On top of a mower's belt guard stands an upright plate that shows the machine's name. It has two further jobs: it holds the stop of the clutch cable, and the lid of the cabinet behind leans on it when opened with the deck, and so the guard, fully raised. 300 a year.

Datum is the guard's flat top and the cable stop. The stop is a lug with a 30 mm high foot on the plate's front face, its centre 76 mm above the guard. The cable pushes it sideways, along the plate, with 380 N, 14 mm in front of that face. An arm swings through a slot in the guard that begins 51 mm to the left of the stop, so stay clear of it. The lid's hinge is 44 mm behind the plate's rear face and 49 mm above the guard. The lid is 43 mm deep and 376 mm wide, and its middle lies 66 mm to the right of the stop.

The cable's 380 N runs along the plate, where even thin sheet is stiff. Only the 14 mm offset bends it: 5.7 N m with half a sheet thickness added. The plate ends free 22 mm to the left of the stop, so the right side of the lug carries nearly all of it. If just the 30 mm beside the foot resists, 2 mm sheet sees about 285 N/mm², above the 235 of S235. So the 2 mm drawn is too thin. Before it is made, the plate must become 3 mm thick, which brings this down to about 130 N/mm²; the extra millimetre goes on the front, so that the lid leans where it does now.

The plate is 290 mm wide. It ends 22 mm to the left of the stop, well short of the arm's slot, and runs far to the right, in front of most of the lid.

It stands upright for 95 mm and then folds forward by 40 degrees for another 30. The fold stiffens the free edge, and the open lid leans against a smooth bend, just past vertical, instead of a cut edge. The top corners have a 20 mm radius. It is laser-cut, folded once, and welded to the guard.

The model, in CadQuery:

```python
"""Name plate. The origin is the middle of its foot, on the guard's top and 123 mm to the right of the cable stop; x points forward, y to the left."""

from math import cos, radians, sin
import cadquery as cq


def polar(centre, radius, angle):
    return (centre[0] + radius * cos(radians(angle)), centre[1] + radius * sin(radians(angle)))


HOOD_T = 2
NAME_PLATE_W = 290
NAME_PLATE_H = 95

bend = (0, NAME_PLATE_H)
top = polar(bend, 30, 50)

# The bend turns the sheet by 40 degrees, so its corners lie on the 160 degree line
mitre = HOOD_T / 2 / cos(radians(20))
outside = polar(bend, mitre, 160)
inside = polar(bend, -mitre, 160)

result = (
    cq.Workplane("XZ")
    .polyline([
        (-HOOD_T / 2, 0),
        outside,
        polar(top, HOOD_T / 2, 140),
        polar(top, -HOOD_T / 2, 140),
        inside,
        (HOOD_T / 2, 0),
    ])
    .close()
    .extrude(NAME_PLATE_W / 2, both=True)
    .edges(cq.selectors.NearestToPointSelector((outside[0], 0, outside[1])))
    .fillet(2 * HOOD_T)
    .edges(cq.selectors.NearestToPointSelector((inside[0], 0, inside[1])))
    .fillet(HOOD_T)
    # upper corners of the plate
    .faces(">X")
    .edges("#Y")
    .fillet(20)
)
```
